Inside a small roller, two ball bearings must be kept apart so that tightening the axle nuts never loads their balls. Design the piece between them.

Taking one support's inner face as zero, the other is at 49 mm. Against each support sits a bearing inner ring, 4.366 mm long, 3.175 mm in bore and 4.5 mm outside. The outer rings' facing sides stand 0.40 mm back from the inner rings' ends. A 3.12 mm axle runs through everything, and its nuts clamp the stack with 0.8 kN. Around the piece turns a plastic core with a bore of 5.5 mm at its narrowest.

It runs dry, indoors. Quantity is 18,000 a year, so each one should take seconds to make.

The length follows from the stack: 49 - 2 x 4.366 = 40.27 mm. Wall and diameter are mine to choose, and a stock 6061-T6 tube, 3/16 inch (4.76 mm) with a 0.7 mm wall, fits. One saw cut to length gives the shape; both ends are then deburred, since a burr could catch the axle or hold the tube off an inner ring.

Its 3.36 mm bore clears the axle by 0.12 mm all round. Outside, 0.37 mm remains to the turning core. The tube is slightly wider than the inner rings, but the outer rings stand 0.40 mm back, so it doesn't rub on them.

The section is 8.9 mm², so 0.8 kN gives 90 MPa, about a third of the alloy's yield. The tube shortens by some 0.05 mm under that load. The saw stop matters most: a short tube takes end play away from the roller.

The part in CadQuery (millimetres):

```python
"""Distance tube. Origin in the middle of one end; the brief's zero, a support's inner face, lies at z = -4.366."""

import cadquery as cq

INCH = 25.4
TAB_GAP = 49
BEARING_W = INCH * 9 / 64
BEARING_PROUD = INCH / 64
INNER_RING_W = BEARING_W + 2 * BEARING_PROUD
TUBE_D, TUBE_WALL, TUBE_L = INCH * 3 / 16, 0.7, TAB_GAP - 2 * INNER_RING_W  # the nuts, 0.5 N m over their running torque, clamp tabs, inner rings and tube with 0.8 kN
outside = TUBE_D
bore = TUBE_D - 2 * TUBE_WALL
height = TUBE_L

result = cq.Workplane("XY").circle(outside / 2).circle(bore / 2).extrude(height)
```
